The face of a ballot box's drawer fills an opening 190 mm wide and 59 mm high and passes a 50 N pull from its knob to the drawer. The datum is the middle of its lower edge, on the outer face.
- Drawer sides: 7 mm thick, 58 mm high, inner faces 87.5 mm out, front ends 3 mm back. Their 1.2 mm nails come in 7 mm back, at heights 16 and 46.
- Bottom: 4 mm plywood from height 4, ending 8.5 mm back.
- Partition: 7 mm thick, centred 44 mm to the right as seen from in front. From height 8 to 46 it ends 8.5 mm back, and above that 11.2 mm back.
- Knob: tenon 7.9 mm across and 10 mm long, at height 29.

The drawer must slide freely in dry and damp rooms, and the face shows when shut. Each of the 200 boxes a year has one.

At 189 × 58 mm the board has 0.5 mm of play on each side and 1 mm in height. It is oak with level grain, so its width hardly changes with the weather.

Thickness is 11 mm. That lets the 10 mm tenon sit in an 8 mm through hole and end 1 mm short of the inner face. The pull puts 50 / (π × 7.9 × 10) = 0.2 MPa on its glue.

Rebates 8 mm deep take the drawer sides and leave a 3 mm lap that hides their ends. The glue there meets end grain, so two nails at each end back it up, in 1 mm pilots 12 mm deep.

The bottom's groove is 4.2 mm high and 3 mm deep. The partition's housing is 7.2 mm wide, equally deep, and stops 6.4 mm below the upper edge, so it can't be seen from above. A 1 mm chamfer runs round the face. Stock router cutters make these cuts; the nail pilots are drilled from the ends.

CAD program (FreeCAD, mm):

```python
"""Drawer front."""

import FreeCAD as App
import Part
from FreeCAD import Vector

CASE_W = 214
SIDE_T = 12
OPENING_H = 59
FIT = 0.2
INSIDE_W = CASE_W - 2 * SIDE_T
PIN_BITE = 12  # depth of the pilots in end grain
PLAY = 1
DRAWER_W, DRAWER_H = INSIDE_W - PLAY, OPENING_H - PLAY
END_T, WALL_T, LAP, ARRIS = 11, 7, 3, 1
BOTTOM_T, BOTTOM_Z, GROOVE = 4, 4, 3
ROOM_W = DRAWER_W - 2 * WALL_T
FLOOR_Z = BOTTOM_Z + BOTTOM_T
NOES_W = 40  # the partition stands to the right: a wide compartment for the ayes, a narrow one for the noes
PARTITION_X = ROOM_W / 2 - NOES_W - WALL_T / 2
TONGUE_H, TONGUE_R = 38, 2  # the partition's ends, in stopped housings
HOUSING_W, HOUSING_TOP = WALL_T + FIT, FLOOR_Z + TONGUE_H + TONGUE_R
BRAD_PILOT = 1
BRAD_ZS = (16, 46)
BRAD_INSET = (END_T + LAP) / 2
TENON_D = 8


def grooved_board(length, thickness):
    """A wall of the drawer, inner face up, with the groove for the bottom."""
    groove = Part.makeBox(
        length, BOTTOM_T + FIT, GROOVE, Vector(-length / 2, BOTTOM_Z, thickness - GROOVE)
    )
    return Part.makeBox(length, DRAWER_H, thickness, Vector(-length / 2, 0, 0)).cut(groove)


def drawer_end(housing_x):
    """Front or back of the drawer: rebated for the sides, housed for the partition."""
    rebates = [
        Part.makeBox(WALL_T, DRAWER_H, END_T, Vector(x, 0, LAP))
        for x in (-DRAWER_W / 2, ROOM_W / 2)
    ]
    housing = Part.makeBox(
        HOUSING_W,
        HOUSING_TOP - FLOOR_Z,
        GROOVE,
        Vector(housing_x - HOUSING_W / 2, FLOOR_Z, END_T - GROOVE),
    ).fuse(
        Part.makeCylinder(HOUSING_W / 2, GROOVE, Vector(housing_x, HOUSING_TOP, END_T - GROOVE))
    )
    pilots = [
        Part.makeCylinder(
            BRAD_PILOT / 2,
            PIN_BITE,
            Vector(side * ROOM_W / 2, z, BRAD_INSET),
            Vector(-side, 0, 0),
        )
        for side in (1, -1)
        for z in BRAD_ZS
    ]
    board = grooved_board(DRAWER_W, END_T)
    for tool in rebates + [housing] + pilots:
        board = board.cut(tool)
    return board.removeSplitter()


front = drawer_end(-PARTITION_X)
outer_edges = [e for e in front.Edges if all(abs(v.Z) < 1e-6 for v in e.Vertexes)]
front = front.makeChamfer(ARRIS, outer_edges)
result = front.cut(Part.makeCylinder(TENON_D / 2, END_T, Vector(0, DRAWER_H / 2, 0)))
Part.show(result)
```
